One pulley on a small diesel has to drive two things: a mower's cross shaft and a generator.

Measure from the shoulder of the engine's shaft, outward. The shaft is 25 mm, 75 mm long, with an 8 x 7 key and an M10 end thread. Engine speed is 3,600 rpm, torque 26 N m at most.

- Cross shaft: two B belts, centred at 44.5 and 63.5 mm, to a pulley of 160 mm pitch diameter that should turn at about 2,800 rpm.
- Generator: two SPZ belts, centred at 4 and 16 mm, to one of 80 mm that should turn at about 5,800 rpm.

The engine's 84 mm boss ends 6 mm inboard of the shoulder. Belt keepers stand 70 mm from the axis. Expect dust, chaff and the jolts of a single cylinder. 300 a year.

The speeds ask for pitch diameters of 125 mm (2,800 x 160 / 3,600) and 129 mm. B belts ride 4 mm above their pitch line and SPZ belts 2 mm, so one plain rim of 133 mm serves both and clears the keepers by 3.5 mm.

The inner SPZ groove lies almost over the shoulder. The rim therefore runs 4 mm past the hub toward the engine, still 2 mm short of the boss. Hub and rim together are 80 mm wide.

Grey iron suits the belts, and the rim's 25 m/s is moderate for it. A sand casting forms the 30 mm deep recess round the 46 mm hub, with tapered sides, and leaves 10 mm of iron under the SPZ grooves. Bore and grooves are turned, the keyway is broached, and the surface is left bare, as paint would wear off in the grooves.

The part in CadQuery (millimetres):

```python
"""Engine pulley."""

import math
import cadquery as cq

SEAT_D = 25
KEY_W = 8
KEY_RISE = 3.3
B_SECTION, SPZ_SECTION = (14, 11, 15, 4, 190), (8.5, 8, 11, 2, 80)
NARROW_GROOVE, WIDE_GROOVE, GROOVE_PITCH, PULLEY_W = 34, 38, 19, 44
PULLEY_HUB, PULLEY_RIM, PULLEY_DISH = 46, 21, 30
DRIVE_PULLEY_D = 125
FIRST_Y = 152
GEN_BELT_Y = 108
ENGINE_PULLEY_IN = 98
GEN_GROOVE_PITCH = 12
GEN_PULLEY_W = 28
ENGINE_PULLEY_SKIRT = ENGINE_PULLEY_IN - GEN_BELT_Y + GEN_PULLEY_W / 2  # its rim stands past its hub, toward the engine
SIDES = (-1, 1)

GEN_BELT_YS = [GEN_BELT_Y + side * GEN_GROOVE_PITCH / 2 for side in SIDES]


def seat_bore(length):
    """The bore of a hub from its top down to z = 0, with a lead-in at both ends."""
    bore = SEAT_D / 2
    return [(bore + 1, length), (bore, length - 1), (bore, 1), (bore + 1, 0)]


def flank(belt, pitch_d, depth):
    """Half the width of a groove on such a pulley, so far below its rim."""
    angle = NARROW_GROOVE if pitch_d <= belt[4] else WIDE_GROOVE
    return belt[0] / 2 + (belt[3] - depth) * math.tan(math.radians(angle / 2))


def groove(rim, z, belt):
    half, floor = (flank(belt, 2 * (rim - belt[3]), depth) for depth in (0, belt[2]))
    return [(rim, z - half), (rim - belt[2], z - floor), (rim - belt[2], z + floor), (rim, z + half)]


def pulley_grooves(width):
    """Two B grooves at the top end, and two SPZ grooves below them: (z, section)."""
    grooves = [(width - PULLEY_W / 2 + side * GROOVE_PITCH / 2, B_SECTION) for side in SIDES]
    return [(y - ENGINE_PULLEY_IN, SPZ_SECTION) for y in GEN_BELT_YS] + grooves


def pulley_dish(rim, skirt):
    """The cast recess in a pulley's back, from the hub outward."""
    return [
        (PULLEY_HUB / 2, 0),
        (PULLEY_HUB / 2 + 1.5, PULLEY_DISH),
        (rim - PULLEY_RIM - 1.5, PULLEY_DISH),
        (rim - PULLEY_RIM, -skirt),
    ]


width = FIRST_Y + PULLEY_W / 2 - ENGINE_PULLEY_IN
skirt = ENGINE_PULLEY_SKIRT

rim = DRIVE_PULLEY_D / 2 + B_SECTION[3]
grooves = [point for z, belt in pulley_grooves(width) for point in groove(rim, z, belt)]
back = pulley_dish(rim, skirt) + [(rim - 1, -skirt), (rim, 1 - skirt)]
face = [(rim, width - 1), (rim - 1, width)]

pulley = (
    cq.Workplane("XZ")
    .polyline(back + grooves + face + seat_bore(width))
    .close()
    .revolve(360, (0, 0), (0, 1))
)

# the rounded floor of the dish
pulley = (
    pulley.edges("%CIRCLE")
    .filter(lambda e: abs(e.Center().z - PULLEY_DISH) < 0.01)
    .fillet(4)
)

keyway = cq.Workplane("XY").box(SEAT_D / 2 + KEY_RISE, KEY_W, width, centered=(False, True, False))

result = pulley.cut(keyway)
```
